This piece joins a shin guard to the inside of a toy robot's track frame and gives the front wheel's axle a further bearing. Measured from that axle (a cross 4.65 mm over its arms, each 1.8 mm wide, turning), the frame rail has pin holes 8 and 16 mm to the rear at the same height; the guard's pin is 1.5 mm forward and 14 mm up, and its locating peg 3.0 mm to the rear and 7.4 mm up. All holes are 4.8 mm and parallel, and the piece fills one 8 mm layer between rail and guard. A thin strip on the guard shares that layer: its round end, 3.95 mm in radius, is centred 5.1 mm to the rear of the axle and 18.5 mm up. In front of the axle it must stay within 19 mm of the axle's centre, because the track passes there. The wheel brings up to 10 N; 40,000 are needed a year for dry classrooms.

Five parallel holes in one layer call for a flat plate, and 40,000 a year justify an injection mould. ABS is strong enough: the axle hole has draft, so a straight axle touches it first at the middle, and with all 10 N on one arm over only 1 mm there the pressure is 10 / (1.8 × 1) = 5.6 MPa, where ABS yields at about 40. Wear then widens the contact.

The outline follows the holes at 3.95 mm, which leaves about 1.1 mm round each 5.7 mm counterbore. Its foremost eye reaches 18 mm from the axle, inside the 19 allowed. The same eye is 8 mm from the centre of the strip's end, which leaves 8 - 2 × 3.95 = 0.1 mm between them, and the outline turns in at the peg's hole to stay clear of the strip. The plate is 7.9 mm thick, so it fits an 8 mm layer with 0.1 to spare.

No hole crosses another, so all five have draft from the middle outward and the mould simply opens and shuts. The counterbores, 0.6 mm deep on both faces, take the pins' collars and lips from either side. Between the row and the guard's holes the plate would be thick and solid; a blind pocket from each face thins it there to a 1.6 mm web.

The part in build123d (millimetres):

```python
"""Shin bracket."""

import math
from functools import cache
from build123d import *

PITCH = 8
BEAM = 7.9
HALF = BEAM / 2
HOLE = 4.8
RECESS_D, RECESS = 5.7, 0.6  # counterbore on a beam's main faces
LAND = 1.8
FINE_DRAFT = 0.6
X, Y, Z = Vector(1, 0, 0), Vector(0, 1, 0), Vector(0, 0, 1)


def turned(profile):
    """A solid of revolution about z from (radius, z) corners."""
    with BuildPart() as solid:
        with BuildSketch(Plane.XZ):
            Polygon(*profile, align=None)
        revolve(axis=Axis.Z)
    return solid.part


def post(x, y, root, tip, d, draft=FINE_DRAFT):
    """A round boss or core hole along z, d across at its tip and wider at its root."""
    wider = abs(tip - root) * math.tan(math.radians(draft))
    return Pos(x, y) * turned([(0, root), (d / 2 + wider, root), (d / 2, tip), (0, tip)])


def tapered(outline, way, depth, angle=FINE_DRAFT):
    """A sketch on the xy plane drawn out along way, with draft on all its sides."""
    prism = Solid.extrude(outline.face(), way * depth)
    sides = [face for face in prism.faces() if abs(face.normal_at().Z) < 0.5]
    return prism.draft(sides, Plane(origin=(0, 0, 0), z_dir=way), angle)


@cache
def main_hole(length=BEAM, drafted=False):
    """A pin hole along the mould's pull, centred on the origin. Where no other hole crosses it, it has draft."""
    r, big, h = HOLE / 2, RECESS_D / 2, length / 2
    mouth = r + 0.035 * drafted
    half = [(mouth, h - RECESS), (big - 0.05, h - RECESS), (big + 0.01, h + 0.1), (0, h + 0.1)]
    return turned([*[(x, -z) for x, z in half[::-1]], *[(r, 0)] * drafted, *half])


@cache
def pivot_hole():
    """A main hole for a pivot pin: it has a land without draft behind each counterbore, and draft from there to the middle."""
    r, inner = HOLE / 2, HALF - RECESS - LAND
    with BuildPart() as hole:
        add(main_hole())
        add(turned([(r - inner * math.tan(math.radians(FINE_DRAFT)), 0), (r, -inner), (HALF, 0), (r, inner)]), mode=Mode.SUBTRACT)
    return hole.part


@cache
def waist_pocket():
    """The three-cornered pockets between two holes, a pair on each face."""
    with BuildPart() as pocket:
        for way in (Z, -Z):
            with BuildSketch(Plane(origin=way * HALF, x_dir=X, z_dir=-way)):
                with PolarLocations(0, 2):
                    Polygon((0, 0.7), (1.2, 2.85), (-1.2, 2.85), align=None)
            extrude(amount=RECESS, taper=3)
    return pocket.part


def perforate(cells, crossed, gaps, eyes=()):
    """Cuts the main holes, and the pockets between them on both faces."""
    add([Location(cell) * (pivot_hole() if cell in eyes else main_hole(drafted=cell not in crossed)) for cell in cells], mode=Mode.SUBTRACT)
    if gaps:
        add([solid for middle, way in gaps for solid in (Plane(origin=middle, x_dir=way, z_dir=Z) * waist_pocket()).solids()], mode=Mode.SUBTRACT)


SHIN_EYE, SHIN_SLOPE = Vector(-1.5, 14), 34  # the guard's eye from the front axle, and its slope
BRACKET_HOLES = [X * PITCH * k for k in range(3)] + [SHIN_EYE - Y.rotate(Axis.Z, SHIN_SLOPE) * PITCH, SHIN_EYE]


@cache
def make_shin_bracket():
    """A corner plate with one row of holes along x, and two for the shin guard's peg and pin."""
    with BuildPart() as bracket:
        with BuildSketch() as outline:
            Polygon(BRACKET_HOLES[0], *BRACKET_HOLES[2:], align=None)
            offset(amount=HALF)
        add([tapered(outline.sketch, way, HALF) for way in (Z, -Z)])
        perforate(BRACKET_HOLES, [], [])
        add([post(9, 5.4, way * HALF, way * 0.8, 2.4) for way in (1, -1)], mode=Mode.SUBTRACT)
    return bracket.part


result = make_shin_bracket()
```
